Design the driven axle of a 165 g toy rover. All positions are from its middle.

- Two wheels push on by hand, with middle planes at 36.2 mm each side. Their sockets are blind and end at 37 mm.
- One gear near the middle drives it with up to 13 mN·m. Two plastic journals carry it, centred 11.1 mm each side.
- Gear, journals and wheel sockets will be bored to suit the axle, but have room for no more than 2.5 mm across. Gear and journals are located by the body and should slip on without a gauge.
- At 23 to 26.7 mm each side the body has 2.9 mm openings round the axle. When a child leans on the rover, the body may come to rest there, but the axle must not stay bent.
- Used indoors, handled by children. 100,000 a year.

A round shaft would need flats or knurls at the gear and at both wheels. Hexagon wire, 2 mm across flats, drives through its whole length, so the axle is just a cut piece 74 mm long with nothing to machine along it. It measures 2.31 mm over the corners, within the room allowed.

It is hard-drawn C45 steel. With the rover's whole weight on two wheels, each overhangs its journal by 25 mm: 0.8 N × 25 mm / 0.83 mm³ = 24 MPa. When a child leans on the body, the axle bends until the openings touch it, after 0.3 mm at the corners. I estimate about 260 MPa at that point, which hard-drawn wire takes without a set.

Both ends have a 0.3 mm long chamfer, so gear, journals and wheels start easily. The wheels bottom on the ends, which sets the track without a gauge. Tumbling removes the saw's burr, and nickel plating keeps off rust from fingers.

CAD program (FreeCAD, mm):

```python
"""Axle. It floats through gear and journals; the wheels bottom on its ends."""

import FreeCAD as App
import Part
from FreeCAD import Vector
from math import cos, pi, sin, sqrt

AXLE_AF, AXLE_L = 2, 74


def hexagon(flats, z):
    return [Vector(flats / sqrt(3) * cos(k * pi / 3), flats / sqrt(3) * sin(k * pi / 3), z) for k in range(6)]


end = AXLE_L / 2
corners = hexagon(AXLE_AF, -end)
bar = Part.Face(Part.makePolygon(corners + corners[:1])).extrude(Vector(0, 0, AXLE_L))

bottom = Part.makeCone(0.85, 1.25, 0.4, Vector(0, 0, -end))
middle = Part.makeCylinder(1.25, AXLE_L - 0.8, Vector(0, 0, 0.4 - end))
top = Part.makeCone(1.25, 0.85, 0.4, Vector(0, 0, end - 0.4))
envelope = middle.multiFuse([bottom, top])

result = bar.common(envelope).removeSplitter()
Part.show(result)
```
